A camera rides beside the gripper of a small robot arm and looks along the fingers. This part covers it. x is measured from the hand's axis, z from the wrist.

- It closes onto a back plate: x 31 to 56.5, y ±32, front face at z = 104.5. The plate is 2 mm thick, with 2.5 mm holes at x = 52.3, y = ±27.5 for tapping screws 2.2 x 6.5. At its edge y = -32 stands a tongue, 8.94 mm wide, centred at x = 40, 1.2 mm thick and up to z = 109.3, which fills the cover's wall below the USB socket.
- Circuit board on that plate: x 33 to 49.3, y -30.4 to 23, z 108 to 109.6.
- Lens: 10 mm across, at x = 43.75, y = 0, front at z = 125.8. Its view toward the fingers must stay clear.
- USB-C socket: 8.94 x 3.2 mm, centred at x = 40, on the board's front face, mouth at y = -31.7. An ordinary plug must go fully home.
- Finger screws pass at x = 30.6.
- Keep it light; the arm's elbow has little torque to spare.
- 20 a year.

Low mass and a close fit round a bought camera decide this part. It is an open box of PA12, printed from powder, with 1.2 mm walls. At 20 a year a mould would cost more than all the prints.

The box follows the back plate, 25.5 x 64 mm, and is 22.5 mm deep. It stays outside x = 31, so the finger screws pass with 0.4 mm to spare.

The lens looks through a window of 21 x 11 mm. Its length runs toward the fingers, so the edge does not cut into that view. The lens ends at the wall's inner face, where the wall shields it from knocks.

The socket's slot is 9.5 mm wide and runs out to the open edge, so the box slides down over the fitted camera. Below the socket the back plate's tongue fills the slot, with 0.3 mm free on each side. The socket's mouth then stands within the wall's thickness, and the plug goes home.

Two corner blocks beside the board take tapping screws from behind, in 1.7 mm pilot holes 6 mm deep.

The part in CadQuery (millimetres):

```python
"""Camera housing."""

import math
import cadquery as cq

TAPPING_PILOT = 1.7
BOARD_T = 1.6
USB_W = 8.94
USB_H = 3.2
CAMERA_X, CAMERA_Y, CAMERA_Z, CAMERA_WALL = (31, 56.5), 64, (102.5, 127), 1.2
LENS_X, WINDOW = sum(CAMERA_X) / 2, (21, 11)
MODULE_Z = 108
CAMERA_USB_X = 40
CAMERA_SCREWS = [(52.3, -27.5), (52.3, 27.5)]


def block(xs, ys, zs):
    """A box between two values on each axis."""
    return cq.Workplane("XY", origin=(min(xs), min(ys), min(zs))).box(
        *(abs(b - a) for a, b in (xs, ys, zs)), centered=False
    )


def both(half):
    return (-half, half)


CAMERA_SPLIT = CAMERA_Z[0] + 2


def make_camera_housing():
    t = CAMERA_WALL
    box = block(CAMERA_X, both(CAMERA_Y / 2), (CAMERA_SPLIT, CAMERA_Z[1])).edges("|Z").fillet(0.8)
    box = box.cut(block((CAMERA_X[0] + t, CAMERA_X[1] - t), both(CAMERA_Y / 2 - t), (CAMERA_SPLIT, CAMERA_Z[1] - t)))
    for x, y in CAMERA_SCREWS:
        box = box.union(
            block(
                (x - 2.7, CAMERA_X[1] - 1),
                (y - math.copysign(2.7, y), math.copysign(CAMERA_Y / 2 - 1, y)),
                (CAMERA_SPLIT, CAMERA_Z[1] - 1),
            )
        )
    pilots = (
        cq.Workplane("XY", origin=(0, 0, CAMERA_SPLIT))
        .pushPoints(CAMERA_SCREWS)
        .circle(TAPPING_PILOT / 2)
        .extrude(6)
    )
    window = (
        cq.Workplane("XY", origin=(LENS_X, 0, CAMERA_Z[1]))
        .rect(*WINDOW)
        .extrude(-t)
        .edges("|Z")
        .fillet(0.8)
    )
    usb = block(
        (CAMERA_USB_X - USB_W / 2 - 0.3, CAMERA_USB_X + USB_W / 2 + 0.3),
        (-CAMERA_Y / 2, t - CAMERA_Y / 2),
        (CAMERA_SPLIT, MODULE_Z + BOARD_T + USB_H + 0.3),
    )
    return box.cut(pilots).cut(window).cut(usb)


result = make_camera_housing()
```
